Bed for one of the two guide rails on which a punch press moves its sheet. Datum: the rail's near end, with z = 0 at the rail's underside.
- Rail: 34 mm wide, 29 high, 2,200 long. It takes 28 M8 screws at 80 mm pitch, the first 20 mm from its end, which reach 13 mm below the rail.
- The rail must lie straight sideways, because holes in the sheet have to be true within 0.15 mm.
- Guide blocks, 70 mm wide, run along the rail with their underside at z 7.5.
- Supports: five brackets 20 mm thick and 90 wide, with tops at z −50, at 80, 610, 1,140, 1,670 and 2,200 mm.
- Load: half of a 480 kg beam, 2.4 kN, taken at one point anywhere between brackets.
- 120 a year, for indoor use.

A profile rail is only as straight as the bed it is screwed to. The bed has a shoulder 4 mm high along one side, and the rail is pushed against it before its screws are tightened. The guide blocks still pass 3.5 mm above the shoulder.

The bearer is S355 bar, 90 wide and 50 deep under the rail, sawn and welded to its brackets. Welding pulls such a long bar out of line, so seat and shoulder are milled only afterwards, when the frame has been relieved. The bar comes with 6 mm to spare on top for this.

Midway between two brackets, 2.4 kN bends it by F·L³/48EI = 2,400·530³/(48·210,000·937,500) = 0.04 mm, even without help from the rail or the next span. That is downward, so it hardly moves a hole.

At 2,250 mm the bearer is longer than the rail, by 10 mm at the near end and 40 at the far one. The 28 threads are 16.75 mm deep.

The part in build123d (millimetres):

```python
"""Rail bearer."""

from typing import NamedTuple
from build123d import *

RIGHT = (1, 0, 0)
BACK = (0, 1, 0)
UP = (0, 0, 1)
HERE = Location()
CUT = Mode.SUBTRACT


def pointing(place, way=UP):
    """Where an axis of a place points."""
    return tuple(round(v, 6) + 0 for v in (place * Pos(way)).position - place.position)


def each(outer, inner):
    return [a * b for a in outer for b in inner]


def middle(ends):
    return sum(ends) / 2


def grid(xs, ys, z=0):
    return [Pos(x, y, z) for x in xs for y in ys]


class Screws(NamedTuple):
    """A pattern of like screws: each seat lies under a head, with the shank toward its -z."""

    standard: str
    d: int
    length: int
    seats: list

    def on(self, places):
        return self._replace(seats=each(places, self.seats))

    def within(self, place):
        return self.on([place.inverse()])


CAP = "ISO4762"
COARSE = {4: 0.7, 5: 0.8, 6: 1, 8: 1.25, 10: 1.5, 12: 1.75, 16: 2, 24: 3}
Y_RAIL_START = 140
Y_RAIL_LENGTH = 2200
Y_RAIL_PITCH = 80
Y_RAIL_SCREWS = Screws(CAP, 8, 30, grid([0], range(20, Y_RAIL_LENGTH, Y_RAIL_PITCH), 17))
RAIL_BEARER_Y, RAIL_BEARER_WIDTH, RAIL_BEARER_HEIGHT = (130, 2380), 90, 50
Y_RAIL = (34, 29)
RAIL_SHOULDER = 4
SKETCH_PLANES = {"x": (Plane.YZ, RIGHT), "y": (Plane.XZ, BACK), "z": (Plane.XY, UP)}


def barrel(d, z, at=(HERE,), mode=Mode.ADD):
    """A cylinder between two heights on the z of each place."""
    with Locations(*each(at, [Pos(0, 0, middle(z))])):
        Cylinder(d / 2, abs(z[1] - z[0]), mode=mode)


def bore(d, z, at=(HERE,)):
    barrel(d, z, at, CUT)


def outline(points):
    """A sketch through corners (u, v) or (u, v, radius)."""
    with BuildSketch(mode=Mode.PRIVATE) as sketch:
        with BuildLine():
            Polyline(*[p[:2] for p in points], close=True)
        make_face()
        for u, v, radius in (p for p in points if len(p) > 2 and p[2]):
            fillet(sketch.vertices().sort_by_distance((u, v, 0))[0], radius)
    return sketch.sketch


def prism(axis, section, ends, mode=Mode.ADD, at=(HERE,)):
    """A section, (y, z), (x, z) or (x, y), extruded between two values on the axis."""
    plane, way = SKETCH_PLANES[axis]
    sketch = outline(section) if isinstance(section, list) else section
    faces = [place * Pos(Vector(way) * min(ends)) * plane.location * face for place in at for face in sketch.faces()]
    extrude(faces, amount=abs(ends[1] - ends[0]), dir=pointing(at[0], way), mode=mode)


def tap(screws, spare=3):
    """Threaded holes that run some pitches past the screws' tips."""
    bore(screws.d, (-screws.length - spare * COARSE[screws.d], 0), screws.seats)


rail = Y_RAIL
width = RAIL_BEARER_WIDTH
ends = [y - Y_RAIL_START for y in RAIL_BEARER_Y]
depth = RAIL_BEARER_HEIGHT
screws = Y_RAIL_SCREWS

with BuildPart() as part:
    prism("y", [(-width / 2, -depth), (width / 2, -depth), (width / 2, 0), (-rail[0] / 2, 0), (-rail[0] / 2, RAIL_SHOULDER), (-width / 2, RAIL_SHOULDER)], ends)
    tap(screws)

result = part.part
```
